- Sweeps coolant and chips off a caliper's scale as the display head moves; one at each end of the head.
- Heights are from the beam's front face, and widths are centred on the beam.
- Beam: 16 mm wide, with 0.4 mm chamfers along its edges. Scale on it: 12.5 mm wide, 0.5 mm high, with engraved ticks 0.05 mm deep. Scale and the beam's bare margins must both be swept.
- Held in a slot in the housing: 1.0 mm wide at its mouth and 0.92 mm at its floor, 16.4 mm long, 1.2 mm deep, with its mouth 2.1 mm above the beam. No glue or screws.
- A circuit board 0.66 to 1.46 mm above the beam has a notch here, which leaves 0.55 mm on the inner side of the slot's centre.
- A bronze wear strip covers the outer 1.3 mm of each margin, 0.05 to 0.66 mm above the beam. At the head's square end the strips start 0.3 mm inward of the slot's centre.
- At one end the slot is turned 12° to the beam.
- Drag no more than about 1.5 N each, over 305 mm of travel both ways.
- Straight-opening mould. 16,000 a year.

A soft moulded strip can grip its slot and seal with the same material: TPE of 35 Shore A, drawn straight out of the mould. It must be an oil-resistant grade, as common styrenic TPE swells in the oil that coolant carries.

The upper part is a bar 1.1 mm thick and 16.2 mm long. It is 0.06 mm thicker than the slot at the mouth and 0.18 mm at the floor, so it holds by its own squeeze, and it just fits the board's notch.

Below it the lip thins from 0.65 mm to about 0.4 mm at the scale and 0.3 mm at the beam. It is still too short and thick to lay over: over the scale it would have to swing about 0.5 mm, and the board's edge leaves it 0.3 mm. At the square end the wear strips leave its ends almost no room. Its lower edge is stepped: a recess 12.9 mm wide and 0.5 mm high straddles the scale, and the two ends reach down to the margins. Everywhere the lip is 0.2 mm too long. That is four times the depth of a tick, enough to follow the engraving. But as the lip is squeezed and not bent, TPE of 60 Shore A would press with about 4.4 N (22 N/mm x 0.2 mm) and drag about 2.2 N at a friction of 0.5, which misses the 1.5 N allowed. Hence the 35 Shore A, which is about 0.4 times as stiff. The bar grips its slot less in the same measure, but it also has that much less drag to withstand. The lip presses with about 1.7 N (8.5 N/mm x 0.2 mm) and drags about 0.9 N, or 1.3 N where tolerances make it 0.3 mm too long. It would still miss the 1.5 N at a friction above 0.9, or above 0.6 with those tolerances. A shorter lip is no way out: the housing stands on the circuit board, whose thickness varies by about 0.08 mm, and the moulded strip varies by about as much, so a lip only 0.1 mm too long might not touch the scale. The drag is an estimate until samples are pulled, wet and dry.

One shape can serve both ends. Turned 12°, the lip's lower edge still covers 15.3 mm, and the beam is flat over 15.2 mm. A recess 12.6 mm wide, though, would shrink to 12.3 mm across the beam and ride on the scale's edges. At 12.9 mm it shrinks to 12.6 mm and just clears them. The price is at the square end, where 0.2 mm of the beam beside each edge of the scale stays unswept.

The part in FreeCAD (millimetres):

```python
"""Wiper, in oil-resistant TPE of 35 Shore A. A bar that is pressed into its seat in the housing, and a thin lip that rubs on the scale and on the beam to each side of it.

z = 0 is the lip's edge over the scale, 0.3 mm above the beam's front face. SCALE_Z, RAIL_TOP, BOARD_Z, DECK, LEDGE and WIPER_Z are heights from the beam's back.
"""

import math

import FreeCAD as App
import Part
from FreeCAD import Vector

BEAM_W = 16
BEAM_T = 4
SCALE_W = 12.5
SCALE_Z = BEAM_T + 0.3
FILM_T = 0.2
RAIL_TOP = BEAM_T + 0.05
WEAR_T = 0.61
BOARD_Z, BOARD_T = RAIL_TOP + WEAR_T, 0.8
DECK = BOARD_Z + BOARD_T
MAT_T, SQUEEZE = 0.8, 0.2
LEDGE = DECK + MAT_T * (1 - SQUEEZE)
DRAFT_OUT = 1
WIPER_L, WIPER_T, LIP_T, LIP_H, LIP_SLOPE, LIP_BITE = 16.2, 1.1, 0.65, 0.8, 8, 0.2
WIPER_SEAT_H = 1.2
WIPER_Z = SCALE_Z + FILM_T - LIP_BITE


def tapered_bar(width, length, top, bottom, taper):
    """Bar of width x length at its top, narrowing on all four sides towards its bottom."""
    x, y = width / 2, length / 2
    inset = (top - bottom) * math.tan(math.radians(taper))
    # a wedge tapers along its y, which is then turned up to z
    wedge = Part.makeWedge(
        -x + inset, bottom, -y + inset, -y, -x,
        x - inset, top, y - inset, y, x,
    )
    return wedge.rotated(Vector(0, 0, 0), Vector(1, 0, 0), 90)


top, step = LEDGE + WIPER_SEAT_H - WIPER_Z, SCALE_Z + FILM_T - BEAM_T
bar = tapered_bar(WIPER_T, WIPER_L, top, LIP_H, DRAFT_OUT)
lip = tapered_bar(LIP_T, BEAM_W, LIP_H, -step, LIP_SLOPE)
# wide enough to clear the scale where the wiper is turned 12 degrees
gap_w = SCALE_W + 0.4
gap = Part.makeBox(WIPER_T, gap_w, step, Vector(-WIPER_T / 2, -gap_w / 2, -step))
wiper = bar.fuse(lip).cut(gap).removeSplitter()

result = wiper
Part.show(result)
```
